- Turns a paint metering pump from a motor about 0.8 m away. The motor is earthed; the pump is live at 100 kV.
- At each end sits a steel coupling with a spigot 19.9 mm in diameter and 30 mm long. The shoulders behind the two spigots face each other, 728 mm apart.
- Torque: 18 N m rated, 30 N m peak, at 200 rpm. The pump meters by motor turns, and a few degrees of wind-up do no harm.
- The nearest fixed part is 24 mm from the shaft's axis.
- The colour changer, live at 100 kV like the pump, lies beside the shaft, 30 mm from its axis. Its metal begins 336 mm from the motor-side shoulder and runs on toward the pump.
- Solvent vapour and some paint mist.
- Quantity: 300 a year.

The shaft has to carry torque and block 100 kV, and small wind-up is allowed. That permits one plain insulating tube from end to end: phenolic laminate, bought as tube and sawn to length, with no other operation.

The bore is 20 mm, which leaves a thin glue gap round the 19.9 mm spigots. The length is 727.6 mm, 0.2 mm short of each shoulder for adhesive. Between the spigots' ends 668 mm of tube stay free of metal. The shortest way from earthed to live metal is less: from the end of the motor-side spigot to the colour changer it is 336 − 30 = 306 mm, or 0.33 kV/mm. Air between points breaks down at about 0.5 kV/mm, so with a clean tube this gap holds, by a factor of 1.5. Most of the way runs along the tube, though, and a coat of settled paint mist can conduct; then only the 30 − 15 = 15 mm of air beside the colour changer is left, which 100 kV will jump. The tube must therefore be wiped clean regularly, before a coat builds up.

With 30 mm outside, the shear stress at 30 N m is 30,000 × 15 / 63,800 = 7 MPa. Each bond sees 30,000 / (2π × 10² × 30) = 1.6 MPa. The tube turns 9 mm clear of its nearest neighbour.

The model, in FreeCAD:

```python
"""Pump shaft."""

import FreeCAD as App
import Part
from FreeCAD import Vector

SHAFT_D = 30
SHAFT_BORE = 20
COUPLING = (26, 30)
SHAFT_FROM = 298
END_PLAY = 3
PUMP_X = 1090
GLUE_GAP = 0.2

PUMP_SHAFT_TO = PUMP_X - 6
d = SHAFT_D
length = PUMP_SHAFT_TO - SHAFT_FROM - 2 * (COUPLING[0] + END_PLAY + GLUE_GAP)

tube = Part.makeCylinder(d / 2, length).cut(Part.makeCylinder(SHAFT_BORE / 2, length))

result = tube
Part.show(result)
```
